Welding current leaves a machine through a copper M20 stud that crosses its steel rear plate. If stud and plate touch, current strays into bearings and earth wires. One insulating piece on each side of the plate must prevent that.

What it has to suit:

- The plate is 6.35 mm thick with a 28.5 mm hole.
- The stud is 20 mm in diameter and must stay central in the hole.
- A copper washer, 37 mm outside, presses on the piece from the nut's side.
- A steel cabinet begins 55 mm above the stud's centre.
- The stud carries 800 A continuously, so it runs warm. Welding voltage stays below 100 V.
- Metal dust settles here.
- Both sides use the same piece: 120 a year.

The piece is squeezed by a nut beside a warm conductor, where a soft thermoplastic would creep and let the joint loosen. Phenolic laminate keeps its shape better and insulates well. At this number it is turned from rod, with no mould.

A 28 mm neck enters the plate's hole and keeps the stud central; its 20.5 mm bore clears the stud. The neck is 3 mm long. Two of them meet from opposite sides with 0.35 mm to spare in the 6.35 mm plate, so the flanges clamp the plate and the necks don't butt.

The flange is 49 mm across and 8 mm thick. Dust would have to bridge 6 mm of face beyond the washer and 8 mm of edge, 14 mm in all, to reach the plate.

CAD program (FreeCAD, mm):

```python
"""Stud insulator."""

import FreeCAD as App
import Part
from FreeCAD import Vector

INSULATOR_D, INSULATOR_T, INSULATOR_NECK, INSULATOR_NECK_L, INSULATOR_BORE = 49, 8, 28, 3, 20.5

flange = Part.makeCylinder(INSULATOR_D / 2, INSULATOR_T)
neck = Part.makeCylinder(INSULATOR_NECK / 2, INSULATOR_NECK_L, Vector(0, 0, -INSULATOR_NECK_L))
bore = Part.makeCylinder(
    INSULATOR_BORE / 2, INSULATOR_T + INSULATOR_NECK_L + 2, Vector(0, 0, -INSULATOR_NECK_L - 1)
)
insulator = flange.fuse(neck).cut(bore).removeSplitter()

result = insulator
Part.show(result)
```
